- Joins a lead-screw nut to the vertical carriage of a laboratory instrument.
- Datum: the screw's axis.
- Nut: barrel 18 mm across and 20 mm long; flange 26 mm square on top, with holes for M3 on an 18 mm square.
- The carriage plate's flat rear face lies 14 mm in front of the axis.
- A fixed plate lies 14 mm behind the axis, and guide blocks stand 20.5 mm to either side. The lug must pass them all.
- Load: the nut presses down with 1000 N; otherwise about 80 N of carriage hangs from it.
- At the bottom of travel the lug lands on a fixed aluminium block.
- 300 a year.

With the nut's flange on top, the 1000 N goes straight into the block, and the four M3 screws only carry the hanging 80 N.

The lug is a plain block of 6061-T6, 39 x 27 x 25.4 mm, milled and anodised. Its width and depth leave 1 mm to the guide blocks and to the plate behind. An 18.5 mm bore clears the nut's barrel, so the screw finds its own centre before the flange is tightened.

Four M5 threads in the front face hold it to the carriage, 29 mm apart across and 12 mm in height. The load sits 14 mm behind that face and tries to peel the top away; the upper pair takes about 330 N each. Those holes pass beside the bore with 3.1 mm of metal between. The flat underside serves as the lower stop.

The part in CadQuery (millimetres):

```python
"""Lift lug."""

import cadquery as cq

PLATE = 12.7
PITCH = {3: 0.5, 5: 0.8}
SIDES = (-1, 1)
SADDLE_Y, LIFT_GUIDE_H = 78, 28
UPRIGHT_Y = SADDLE_Y + PLATE + LIFT_GUIDE_H
SCREW_Y = UPRIGHT_Y - LIFT_GUIDE_H / 2
NUT_D = 18
NUT_FLANGE = 5
NUT_HOLES = 18
LUG_W = 39
LUG_D = 27
NUT_BLOCK_H = 25.4


def square(a, b=None):
    return [(i * a / 2, j * (b or a) / 2) for i in SIDES for j in SIDES]


def tapped_holes(plane, origin, points, d, length):
    """Threads that run two pitches past these screws, with the tap drill two more."""
    seat = cq.Workplane(plane, origin=origin).pushPoints(points)
    threads = seat.circle(d / 2).extrude(-length - 2 * PITCH[d])
    seat = cq.Workplane(plane, origin=origin).pushPoints(points)
    drills = seat.circle((d - PITCH[d]) / 2).extrude(-length - 4 * PITCH[d])
    return threads.union(drills)


lug_screws = tapped_holes("XZ", (0, SADDLE_Y + 6 - SCREW_Y, NUT_BLOCK_H / 2), square(29, 12), 5, 16)
flange_screws = tapped_holes("XY", (0, 0, NUT_BLOCK_H + NUT_FLANGE), square(NUT_HOLES), 3, 12)

result = (
    cq.Workplane("XY")
    .center(0, (LUG_D - LIFT_GUIDE_H) / 2)
    .rect(LUG_W, LUG_D)
    .extrude(NUT_BLOCK_H)
    .cut(cq.Workplane("XY").circle((NUT_D + 0.5) / 2).extrude(NUT_BLOCK_H))
    .cut(lug_screws)
    .cut(flange_screws)
)
```
